A small camera watches the outer side of each track of a remotely driven robot. This part holds it out from an antenna post. Measured from the axis of the joint at the post:
- The post has an ear with a flat side, 16 mm high, and one M6 thread across it. The camera must swing up by hand once that screw is loosened.
- The camera's middle lies 97 mm out. Its flat top has two M3 threads, 18 mm apart in the direction of the part, and it must hang below.
- The camera weighs 40 g and measures 34 × 26 × 22 mm.
- Branches and door frames knock it with up to 50 N.
- It stands in the rain all its life.
- Make 80 a year.

The weight is nothing; the knock sets the size. I cut the part from 10 mm 6061 plate by laser, so the whole outline costs one cut, and anodise it against the rain.

At the joint it is a round eye of 20 mm with a 6.6 mm hole, which gives the single M6 screw a flat face to clamp against the ear. Hollows of 10 mm radius then lead into a straight bar 8 mm high. At the start of the bar, 75 mm from the camera, the knock gives 50 × 75 = 3,750 N mm over 107 mm³, or 35 MPa.

Two 3.4 mm holes are drilled down through the bar's edge at 88 and 106 mm, so the camera hangs from screws whose heads are on top. They lie in the middle of the 10 mm thickness, with 3.3 mm of metal on each side.

CAD program (CadQuery, mm):

```python
"""Side arm. From its knuckle along +x; y is up."""

import math
import cadquery as cq

SIDE_ARM_L = 115
SIDE_CAMERA_SCREWS = (88, 106)
CLEAR = {2.5: 2.9, 3: 3.4, 4: 4.5, 5: 5.5, 6: 6.6, 8: 9, 10: 11}


def polar(r, degrees, x=0, y=0):
    return x + r * math.cos(math.radians(degrees)), y + r * math.sin(math.radians(degrees))


# outward direction of the straight between the knuckle and the upper hollow
neck = math.degrees(math.atan2(14, 22) + math.acos((10 + 10) / math.hypot(22, 14)))

arm = (
    cq.Workplane("XY")
    .moveTo(*polar(10, neck))
    .threePointArc((-10, 0), polar(10, -neck))
    .lineTo(*polar(-10, -neck, 22, -14))
    .threePointArc(polar(-10, -(neck + 90) / 2, 22, -14), (22, -4))
    .lineTo(SIDE_ARM_L, -4)
    .lineTo(SIDE_ARM_L, 4)
    .lineTo(22, 4)
    .threePointArc(polar(-10, (neck + 90) / 2, 22, 14), polar(-10, neck, 22, 14))
    .close()
    .extrude(10)
    .edges("|Z and >X")
    .fillet(2)
    .faces(">Z")
    .workplane(origin=(0, 0, 10))
    .hole(CLEAR[6])
)

camera_screws = (
    cq.Workplane("XZ", origin=(0, 4, 5))
    .pushPoints([(x, 0) for x in SIDE_CAMERA_SCREWS])
    .circle(CLEAR[3] / 2)
    .extrude(8)
)

result = arm.cut(camera_screws)
```
